- Fixed plate at the hip of a leg exoskeleton. It holds the hip bearing in, carries a spring casing and limits the leg's swing.
- Datum: hip axis, on the outer face of a round housing 88 mm across.
- The bearing's outer ring, 66 mm outside and 60.5 mm inside, lies flush in that face.
- The housing takes six M4 screws on a 77 mm circle, the first level with the axis, and four 4 mm dowels on the same circle, 20 degrees above and below level, front and rear.
- A rotor neck 54.5 mm across turns inside. The rotor widens again 5.5 mm outboard of the face.
- The rotor's lug, 12 mm wide, lies 0.5 to 5.5 mm outboard of the face and reaches 32 mm down from the axis. Stop it 25 degrees to the rear and 60 to the front, against 90 Nm.
- The casing has M5 threads 40.5 mm above the axis and 42, 70 and 98 mm ahead. From 49 mm above the axis it bulges over the plate. It is pushed forward with 590 N, 76 mm above the axis.
- Four a year.

One flat plate can do all three jobs, because ring, stop and casing lie side by side. It is milled from 7075 and 5 mm thick, which leaves 0.5 mm under the rotor's wider part.

The 57.5 mm bore leaves the outer ring's face covered, except at the notch for the lug, and clears the neck by 1.5 mm. This notch in the bore's lower edge is cut to a radius of 34 mm; its two ends are the stops. There 90 Nm at 30 mm is 3000 N on about 15 mm², or 200 MPa, which calls for the strong alloy. The notch's corners have a radius of 1.6 mm.

The dowels carry the loads of stop and casing into the housing. At the rear stop the casing's 590 N × 76 mm = 44 800 Nmm turns the plate the same way as the lug does: 134 800 / (4 × 38.5) = 875 N each. The lug's 3000 N also pushes the plate sideways, with 750 N a dowel. So none takes more than 875 + 750 = 1625 N, or 81 MPa on 4 × 5 mm of plate, which 7075 bears easily. The screws only clamp.

An arm runs forward under the casing and takes its three M5 screws in 5.5 mm holes. A 30 mm window in it saves weight. The plate is the same on both faces, so one piece serves both hips.

The part in build123d (millimetres):

```python
"""Hip bracket. Clamps the bearing's outer ring and carries the casing. The ends of the notch in its bore are the hip's stops.

x points to the rear and y up. The origin lies on the hip axis in the middle of the plate's thickness, 2.5 mm outboard of the housing's face."""

import math
from collections import namedtuple
from build123d import *

HIP_RANGE = (-25, 60)
CLEARANCE = {2.5: 2.9, 3: 3.4, 4: 4.5, 5: 5.5, 6: 6.6, 8: 9}
HOUSING_D = 88
HIP_PCD = 77
HIP_DOWEL, HIP_DOWEL_ANGLES = (4, 30), (20, 160, 200, 340)  # they take the loads of stops and casing from bracket to housing
BRACKET_T, BRACKET_BORE, BRACKET_TOP, STOP_NOTCH_R = 5, 57.5, 49, 34
WINDOW_AT, WINDOW_R = (-76, 17), 15
HIP_LUG_W = 12
HOOK_END = 16
SPRING_ARM, ENGAGE = 76, -5  # height of the casing's spring above the hip axis; the leg's angle, forward positive, at which it begins to press that spring
TIP_R = 10
CONTACT_X = HOOK_END * math.cos(math.radians(ENGAGE)) + SPRING_ARM * math.sin(math.radians(ENGAGE)) - TIP_R
HIP_SPRING_FITTED = 98
CONTACT_T = 4
CASING_REAR = 14
CASING_FLOOR = CONTACT_X - CONTACT_T - HIP_SPRING_FITTED
CASING_FRONT = CASING_FLOOR - 4
KEEL_LOW = 32
CASING_SCREWS = [(-98, 40.5), (-70, 40.5), (-42, 40.5)]
Z = Vector(0, 0, 1)
Via = namedtuple("Via", "x y")
Bore = namedtuple("Bore", "at along d depth through tap tap_depth ream countersink", defaults=[0])


def sin(a):
    return math.sin(math.radians(a))


def cos(a):
    return math.cos(math.radians(a))


def tan(a):
    return math.tan(math.radians(a))


def polar(r, a):
    return r * cos(a), r * sin(a)


def ring_of(r, count, start=0):
    return [polar(r, start + 360 * k / count) for k in range(count)]


def contour(*points, on=Plane.XY):
    """A face through corners (x, y), rounded (x, y, radius) or chamfered (x, y, -size); an arc runs through each Via."""
    runs = []
    for k, point in enumerate(points):
        here = Vector(*point[:2])
        if len(point) == 2:
            runs.append(here if isinstance(point, Via) else [here])
            continue
        a, b = ((Vector(*points[j % len(points)][:2]) - here).normalized() for j in (k - 1, k + 1))
        half, size = a.get_angle(b) / 2, point[2]
        if size < 0:
            runs.append([here - a * size, here - b * size])
        else:
            runs.append([here + a * (size / tan(half)), here + (a + b).normalized() * (size / sin(half) - size), here + b * (size / tan(half))])
    edges = []
    for k, run in enumerate(runs):
        if isinstance(run, Vector):
            continue
        if len(run) > 1:
            edges.append(Edge.make_line(*run) if len(run) == 2 else Edge.make_three_point_arc(*run))
        ahead = runs[(k + 1) % len(runs)]
        if isinstance(ahead, Vector):
            edges.append(Edge.make_three_point_arc(run[-1], ahead, runs[(k + 2) % len(runs)][0]))
        elif (ahead[0] - run[-1]).length > 1e-6:
            edges.append(Edge.make_line(run[-1], ahead[0]))
    return on * Face(Wire(edges))


def wrap(*circles, on=Plane.XY):
    """A face whose edge runs anticlockwise round circles (x, y, radius); a negative radius is a hollow, 0 a sharp corner."""
    ways = [math.degrees(math.atan2(b[1] - a[1], b[0] - a[0]) + math.asin((a[2] - b[2]) / math.dist(a[:2], b[:2]))) - 90 for a, b in zip(circles, circles[1:] + circles[:1])]
    points = []
    for k, (x, y, r) in enumerate(circles):
        start = ways[k - 1]
        turn = (ways[k] - start) % 360 - 360 * (r < 0)
        first, middle, last = ((x + r * cos(start + f * turn), y + r * sin(start + f * turn)) for f in (0, 0.5, 1))
        points += [first, Via(*middle), last] if r else [first]
    return contour(*points, on=on)


def disc(d, at=(0, 0), on=Plane.XY):
    return on * Pos(*at) * Face(Wire.make_circle(d / 2))


def half_section(*points):
    """The section (radius, z) of a turned piece."""
    return contour(*points, on=Plane.XZ)


def drilled(at, along, d, depth, through=True):
    return Bore(Vector(at), Vector(along), d, depth, through, 0, 0, 0)


def reamed(at, along, d, depth, through=True):
    """A blind one is drilled a little deeper than it is reamed."""
    return Bore(Vector(at), Vector(along), round(d - 0.2, 1), depth + (not through), through, 0, depth, d)


def drill(holes):
    """Takes holes out of the piece in hand: threads at their major diameter, blind holes with the drill's point."""
    tools = []
    for hole in holes:
        r, wide = hole.d / 2, (hole.tap or hole.ream or hole.d) / 2
        end = [(r, hole.depth), (0, hole.depth + r / tan(59))]
        steps = [(wide, hole.depth), (0, hole.depth)] if hole.through else [(wide, hole.tap_depth), (r, hole.tap_depth), *end] if wide > r else end
        mouth = [(hole.countersink / 2, 0), (wide, hole.countersink / 2 - wide)] if hole.countersink else [(wide, 0)]
        tools.append(Plane(hole.at, z_dir=hole.along) * Solid.revolve(half_section((0, 0), *mouth, *steps), 360, Axis.Z))
    add(tools, mode=Mode.SUBTRACT)


HIP_SCREWS = ring_of(HIP_PCD / 2, 6)
HIP_DOWELS = [polar(HIP_PCD / 2, angle) for angle in HIP_DOWEL_ANGLES]
HIP_BRACKET_HOLES = [*[drilled((x, y, BRACKET_T / 2), -Z, CLEARANCE[m], BRACKET_T) for m, spots in ((4, HIP_SCREWS), (5, CASING_SCREWS)) for x, y in spots],
                     *[reamed((x, y, BRACKET_T / 2), -Z, HIP_DOWEL[0] + 0.02, BRACKET_T) for x, y in HIP_DOWELS]]

back, forth = (-90 - angle for angle in HIP_RANGE)
half, end = HIP_LUG_W / 2, math.sqrt(STOP_NOTCH_R ** 2 - HIP_LUG_W ** 2 / 4)
flank = lambda angle, way, r: (r * cos(angle) - half * way * sin(angle), r * sin(angle) + half * way * cos(angle))
with BuildPart() as bracket:
    extrude(wrap((0, 0, HOUSING_D / 2), (CASING_REAR - 3, BRACKET_TOP - 3, 3), (CASING_FRONT + 2, BRACKET_TOP - 2, 2), (CASING_FRONT + 3, KEEL_LOW + 3, 3), (-106, 24, -4), (*WINDOW_AT, 22),
                 (-70, -13, -6), (-14, -12, 47)), BRACKET_T / 2, both=True)
    notch = contour(flank(forth, -1, 20), flank(forth, -1, end), Via(*polar(STOP_NOTCH_R, (back + forth) / 2)), flank(back, 1, end), flank(back, 1, 20))
    notch = notch.fillet_2d(1.6, [v for v in notch.vertices() if Vector(v).length > 30])
    extrude([disc(BRACKET_BORE), disc(2 * WINDOW_R, WINDOW_AT), notch], BRACKET_T, both=True, mode=Mode.SUBTRACT)
    drill(HIP_BRACKET_HOLES)

result = bracket.part
```
